This plate closes the top of a toy digger's bucket and is also where the bucket plugs onto the stick. Zero is the middle of its leading edge, x going back into the bucket.

The stick ends in two forks, 2.5 mm thick, with middle planes at y = ±9.75. Their prongs lie above and below the plate as far as x = 15. The fork's root comes to x = 1.5, where the opening is 2.6 mm. The lower prong has a barb 0.3 mm high: its catching flank starts at x = 11.7, and it has sunk below the plate's face by x = 14.0.

The bucket's sides stand 44 mm apart, 2.5 mm thick, with slots of 8.25 x 2.6 mm centred at x = 12.7. The next plate begins at x = 25.5. Digging pulls with 2 N; a child must get the bucket on and off by hand. Kit screw: 2.3 x 6 mm, 5 mm collar. 20,000 a year.

The fork's opening calls for 2.5 mm plywood. Laser cutting places the catch accurately, without tooling.

Two notches in the leading edge, 1.5 mm deep and 2.6 mm wide, take the forks' roots. They centre the bucket with 0.1 mm of slack, and 0.4 mm chamfers guide the forks in.

Behind them, two holes run from x = 11.7 to 14.3. The front edge of each meets the barb's flank, and the rest gives the barb room to drop in. The prongs reach x = 15, so they cover the holes and beads can't fall through. The bucket is then held by a catch, not by friction that changes with each sheet's thickness.

The plate is 25.2 mm long, which leaves 0.3 mm before the next one. An 8 mm tab at each end has a 1.8 mm slit for a screw through the side. The slits stop more than 6 mm short of the catch holes.

CAD program (CadQuery, mm):

```python
"""Bucket top. Here x = 0 is the middle of the tabs, 12.7 mm behind the leading edge."""

import cadquery as cq

PLY = 2.5  # basswood model plywood; set to each batch's measured thickness, and all slots, tabs and forks follow
SLOT_W = PLY + 0.1
TAB_LEAD = 0.4
SCREW_TAB = 8
TAB_H = PLY - 0.3  # a tab ends short of the outer face, so that the screw's collar draws the joint shut
SLIT_W, SLIT_DEPTH = 1.8, 4.2  # the screw's pilot; its depth counts from the tab's shoulder
MAST_GAP = 17
FORK_LEAD = 0.4
NOTCH_L = 1.5
CATCH_L = 2.6
BARB_AT = 11.7
BUCKET_GAP = 44
TOP_L = 25.2
SCREW_TAB_AT = 12.7
MAST_Y = (MAST_GAP + PLY) / 2


def tabs(width, gap):
    """Two tabs with a lead-in, for side plates that stand `gap` apart along y."""
    return cq.Workplane("XY").box(width, gap + 2 * TAB_H, PLY).edges("|Z").chamfer(TAB_LEAD)


ends, edge, forks = tabs(SCREW_TAB, BUCKET_GAP), -SCREW_TAB_AT, (-MAST_Y, MAST_Y)

notches = cq.Workplane("XY").pushPoints([(edge, y) for y in forks]).box(2 * NOTCH_L, SLOT_W, PLY)
catches = (
    cq.Workplane("XY")
    .pushPoints([(edge + BARB_AT + CATCH_L / 2, y) for y in forks])
    .box(CATCH_L, SLOT_W, PLY)
)
slits = (
    cq.Workplane("XY")
    .pushPoints([(0, -BUCKET_GAP / 2), (0, BUCKET_GAP / 2)])
    .box(SLIT_W, 2 * SLIT_DEPTH, PLY)
)
fork_mouths = cq.selectors.BoxSelector(
    (edge - NOTCH_L / 2, -MAST_Y - SLOT_W, -PLY),
    (edge + NOTCH_L / 2, MAST_Y + SLOT_W, PLY),
)

top = (
    cq.Workplane("XY")
    .box(TOP_L, BUCKET_GAP, PLY)
    .translate((edge + TOP_L / 2, 0, 0))
    .cut(notches)
    .edges("|Z")
    .edges(fork_mouths)
    .chamfer(FORK_LEAD)
    .union(ends)
    .cut(catches)
    .cut(slits)
)

result = top
```
